A short stub is needed at one corner of a welded steel arm, to carry the spring leaf that holds a business card. One a year.

Datum is the arm frame's inner face. The frame is 8 mm square tube with a 1 mm wall, and the stub is welded to this face, centred on the corner where two tubes meet. Its free end must stand 11 mm from the face. Against that end comes a stack of washer, sleeve and leaf, pulled up by an M4 screw along the stub's axis that reaches 6.7 mm past the end.

A visitor may catch the leaf with 5 N about 80 mm from the screw, in any direction. The screw is taken out whenever a leaf is replaced, and nothing behind the stub can be reached. It should look like part of the frame.

The thread decides this one. Square tube of 8 mm would match the frame, but its 6 mm opening has nothing to hold an M4 screw, and a nut behind it could not be reached. So the stub is solid 8 mm square mild steel with 1 mm corner radii, which looks the same once painted.

It is sawn 11 mm long and tapped M4 right through on its axis. A through thread is simple to cut in so short a piece, and the screw uses 6.7 mm of it. There are 2 mm of steel outside the thread at the flats.

A 5 N pull at 80 mm bends it with 0.4 N m. With the hole taken off, the section modulus is about 79 mm³ square to the flats but only 60 mm³ across the corners, so the stress reaches 6.6 MPa.

CAD program (FreeCAD, mm):

```python
"""Upper bar: the stub, drawn from its free end at z = 0 to the frame's inner face at z = 11."""

import FreeCAD as App
import Part
from FreeCAD import Vector

ROD = 8
ROD_CORNER = 1
LINK_W = 124
UPPER_BAR_W = 113

UPPER_BAR_L = LINK_W - UPPER_BAR_W
size = ROD
length = UPPER_BAR_L
d = 4
corner = ROD_CORNER

bar = Part.makeBox(size, size, length, Vector(-size / 2, -size / 2, 0))
upright = [e for e in bar.Edges if abs(e.CenterOfMass.z - length / 2) < 1e-6]
bar = bar.makeFillet(corner, upright)
bar = bar.cut(Part.makeCylinder(d / 2, length))

result = bar
Part.show(result)
```
